Our 2 hp motor is also sold alone, and then it stands on this foot. On the pump the foot hangs free.

The motor's shell is a steel tube of 168 mm outside diameter. Datums are its axis and its fan end.
- Sole: 88.9 mm below the axis.
- Holes for NEMA 145: 139.7 mm across and 127 mm along, for 5/16 in bolts. The front pair lies 167.5 mm from the fan end. The shorter NEMA 143 pattern, 101.6 mm along from the same front pair, must fit too.
- Two drain plugs with 10.4 mm heads sit at the bottom of the shell, 10 and 188 mm from the fan end. Keep clear of both.
- Two parts of the motor reach lower than the soles. The fan cowl, 184 mm in diameter and just behind the fan end, reaches 92 mm below the axis. A grease relief plug under the front bearing shield, 234 mm from the fan end, reaches 90.5 mm below it.

The motor weighs about 25 kg and stalls at about 33 N m. It stands indoors, with condensation and occasional splashes. We need 3,000 a year.

One pressing can hold the shell and form both soles. I use 3 mm DC01, which forms easily and can be welded to the steel shell. The blank is formed in one stroke, then trimmed and pierced.

The middle is a cradle of 84 mm inside radius, spanning 70° between its crests. Along these crests it is welded. From there the sheet turns down and out into two flat flanges, 165 mm over both. The cradle's underside stays 1.9 mm above the soles.

On a flat base, though, the motor does not rest on the flanges: the fan cowl reaches 92 - 88.9 = 3.1 mm below the soles, and the relief plug 1.6 mm. The foot can't make up for this, because its soles must lie 88.9 mm below the axis. So the base must carry the flanges on two pads at least 5 mm high, 25 mm wide and 150 mm long, centred on the two rows of holes, with their tops 88.9 mm below the axis. That leaves 1.9 mm under the cowl and 3.4 mm under the relief plug. I have asked the writer of the motor's mounting instructions to call for these pads, and to warn that on an existing flat base they raise the shaft by their height. They belong to the base, so the model below has only the foot.

The foot is 150 mm long, which takes the 127 mm hole spacing and ends short of both drain plugs. Six 8.7 mm holes serve the two NEMA patterns, with the front pair shared.

At the stall one flange carries half the weight and the torque's reaction: 123 + 33 / 0.1397 = 359 N. Even at the flange's outer edge, 39 mm from the weld, that gives 359 x 39 / 225 mm³ = 62 MPa, which is low for this steel.

The model, in CadQuery:

```python
"""Motor foot. A pressed cradle with a flange to each side.

Its origin lies on the shell's axis, at the foot's own fan end, which is 30 mm from the shell's fan end.
Y is up, and Z points away from the fan.
The two sizes that end in _X are counted from a point on the pump; only their difference matters here.
"""

import math
import cadquery as cq

MOTOR_D = 168
MOTOR_FOOT_DROP, MOTOR_FOOT_WIDTH, MOTOR_FOOT_LENGTH, MOTOR_FOOT_SHEET, MOTOR_FOOT_X = 88.9, 165, 150, 3, -322
CRADLE_ARC, CRADLE_WIDTH, MOTOR_FOOT_CORNER = 70, 114, 5
MOTOR_HOLE, MOTOR_HOLES_ACROSS, MOTOR_HOLES_ALONG, MOTOR_HOLE_X = 8.7, 139.7, (0, 101.6, 127), -184.5
MOTOR_R = MOTOR_D / 2


def polar(radius, angle, center=(0, 0)):
    return (
        center[0] + radius * math.cos(math.radians(angle)),
        center[1] + radius * math.sin(math.radians(angle)),
    )


def motor_foot_half_section(width):
    """The half of the section at +X, from the middle of the cradle to the flange's edge."""
    t, sole = MOTOR_FOOT_SHEET, -MOTOR_FOOT_DROP
    middle_r, bend = MOTOR_R + t / 2, 1.5 * t
    crest = polar(middle_r, CRADLE_ARC / 2 - 90)
    toe = (CRADLE_WIDTH / 2, sole + t / 2)

    # Centres of the two bends, each tangent to the sloping web
    slope = math.degrees(math.atan2(crest[1] - toe[1], toe[0] - crest[0]))
    normal = 90 - slope
    n = polar(1, normal)
    web = n[0] * toe[0] + n[1] * toe[1]
    toe_center = (toe[0] + bend * math.tan(math.radians(slope / 2)), toe[1] + bend)
    crest_angle = normal - math.degrees(math.acos((web - bend) / (middle_r + bend)))
    crest_center = polar(middle_r + bend, crest_angle)

    inner_r, outer_r = MOTOR_R, MOTOR_R + t
    tight, wide = bend - t / 2, bend + t / 2
    return (
        cq.Workplane("XY")
        .moveTo(width / 2, sole + t)
        .lineTo(toe_center[0], sole + t)
        .tangentArcPoint(polar(-tight, normal, toe_center), relative=False)
        .lineTo(*polar(wide, normal, crest_center))
        .tangentArcPoint(polar(inner_r, crest_angle), relative=False)
        .threePointArc(polar(inner_r, (crest_angle - 90) / 2), (0, -inner_r))
        .lineTo(0, -outer_r)
        .threePointArc(polar(outer_r, (crest_angle - 90) / 2), polar(outer_r, crest_angle))
        .tangentArcPoint(polar(tight, normal, crest_center), relative=False)
        .lineTo(*polar(-wide, normal, toe_center))
        .tangentArcPoint((toe_center[0], sole), relative=False)
        .lineTo(width / 2, sole)
        .close()
    )


foot = (
    motor_foot_half_section(MOTOR_FOOT_WIDTH)
    .extrude(MOTOR_FOOT_LENGTH)
    .mirror("YZ", union=True)
    .edges("|Y")
    .edges("<X or >X")
    .fillet(MOTOR_FOOT_CORNER)
)

# NEMA 143 and 145 holes
foot = (
    foot.copyWorkplane(cq.Workplane("XZ", origin=(0, -MOTOR_FOOT_DROP, MOTOR_HOLE_X - MOTOR_FOOT_X)))
    .pushPoints([(way * MOTOR_HOLES_ACROSS / 2, -along) for along in MOTOR_HOLES_ALONG for way in (1, -1)])
    .hole(MOTOR_HOLE, MOTOR_FOOT_SHEET)
)

result = foot
```
